An open belt drives a carriage, and its two ends must be joined and gripped at the carriage. You design the half of that clamp on the belt's toothed side; 600 a year, two per machine.

Take y 0 as the flat between the belt's teeth, x along the belt from the clamp's middle, z up from the mounting face, which is the belt's side of the wall that carries the motor on its other side. The belt has round teeth of 3 mm pitch, 2 wide and 1.15 deep; it is 10 wide with its centre at z 12. A plain plate presses on its back, with M3 screws at x ±9, z 5 and 19. The carriage's flat underside is at z 23; two M3 screws come down through it at x ±15, y 4.8.

The returning belt's teeth are at y 17.2. In the worst overrun a pulley flange comes to 18.8 from the clamp's middle. Don't touch the mounting face. Pull on either end: 160 N at most, 125 from the motor on top of the belt's tension of 35.

Friction alone would let a belt end creep, so the jaw meshes with it. Twelve grooves at 3 mm pitch give six teeth to each end: 160 / 6 = 27 N a tooth. The ridges between grooves are 0.6 mm thick and 10 mm long under the belt, so they see 4.4 MPa in shear.

The length is 37 mm, since the pulley flange allows 37.6. The height runs from z 2, clear of the mounting face, to z 23, where the jaw seats flat against the carriage.

The thickness follows from the two carriage screws. With 8.4 mm, their M3 threads have 2.1 mm of metal both to the grooves and to the back, and the returning belt stays well clear. The four clamp threads go right through, just above and below the belt.

I mill it from 6061-T6 flat bar. The grooves are plain slots, 2.4 wide and 1.2 deep, cut straight through.

CAD program (CadQuery, mm):

```python
"""Toothed jaw."""

import cadquery as cq

BELT_HEIGHT = 12
ROOF = 23
JAW_L = 37
JAW_SCREWS = (-15, 15)
TOOTHED_JAW = 8.4
JAW_LOW = 2
CLAMP_SCREWS = (18, 14)  # above and below the belt

pitch, depth = 3, 1.15
groove, count = 2.4, 12

jaw = (
    cq.Workplane("XY", origin=(0, 0, JAW_LOW))
    .box(JAW_L, TOOTHED_JAW, ROOF - JAW_LOW, centered=(True, False, False))
    .faces(">Z")
    .workplane(origin=(0, 0, 0))
    .rarray(pitch, 1, count, 1)
    .rect(groove, 2 * depth + 0.1)
    .cutThruAll()
)

# A blind thread, with its tap drill three pitches deeper.
jaw = (
    jaw.faces(">Z")
    .workplane(origin=(0, 0, 0))
    .pushPoints([(s, TOOTHED_JAW - 3.6) for s in JAW_SCREWS])
    .cboreHole(2.5, 3, 9, depth=9 + 3 * 0.5)
)

jaw = (
    jaw.faces(">Y")
    .workplane(origin=(0, 0, BELT_HEIGHT))
    .rarray(*CLAMP_SCREWS, 2, 2)
    .hole(3)
)

result = jaw
```
